A toy's front castor swivels on one upright pin. The pin drops from above through a plastic boss 11 mm long with a 2.15 mm bore, in which it turns in grease. Below the boss it must lock into the castor's fork, which has a blind bore of 1.94 mm, 4.2 mm deep from the boss's underside.

The fork may hang down by 0.3 mm when the toy is lifted, but it must not drop off. In use the roller pushes up with at most 5 N, 5 mm to one side of the pin. The yearly call is for 60,000, and they are to go in by a simple press stroke.

A headed steel pin does both jobs: the shank is the bearing and the head keeps the castor from falling out. The shank is 2 mm and runs in the bore with 0.15 mm of play. The roller's 5 N at 5 mm bends it with 25 N mm, or about 32 MPa, which soft heading steel carries easily.

Boss, hanging play and fork bore add up to 11 + 0.3 + 4.2 = 15.5 mm under the head, and the end of the shank is the stop in the press. The head is 3.6 mm across and 0.9 mm high, so it overlaps the bore by 0.7 mm all round.

The lower end is knurled to grip the fork and has a 0.3 mm point to find the hole. The knurl may measure 2.1 mm at most over its crests, as it must first pass through the boss's 2.15 mm bore. Heading and rolling the knurl waste almost no steel at this number.

CAD program (CadQuery, mm):

```python
"""Kingpin, drawn upside down: the top of its head lies on z = 0 and the shank points up. Knurled where it sits in the fork; the knurl is not drawn."""

import cadquery as cq

SHAFT_D = 2
AXLE_POINT = 0.3
CASTOR_BOSS_Z = 22
CASTOR_PLAY = 0.3
KINGPIN_HEAD, KINGPIN_TIP = (3.6, 0.9), 6.8  # head: diameter and height; tip: height of the shank's end above the floor, as for the boss's top
KINGPIN_TOP = CASTOR_BOSS_Z + CASTOR_PLAY + KINGPIN_HEAD[1]


def turned(points):
    """Feature: a profile of (radius, z), revolved about z."""
    return cq.Workplane("XZ").polyline(points).close().revolve(360, (0, 0, 0), (0, 1, 0))


head = KINGPIN_HEAD
length = KINGPIN_TOP - KINGPIN_TIP

r, head_r, head_h = SHAFT_D / 2, head[0] / 2, head[1]
pin = turned([(0, 0), (head_r - 0.2, 0), (head_r, 0.2), (head_r, head_h), (r, head_h), (r, length - AXLE_POINT), (r - AXLE_POINT, length), (0, length)])

result = pin
```
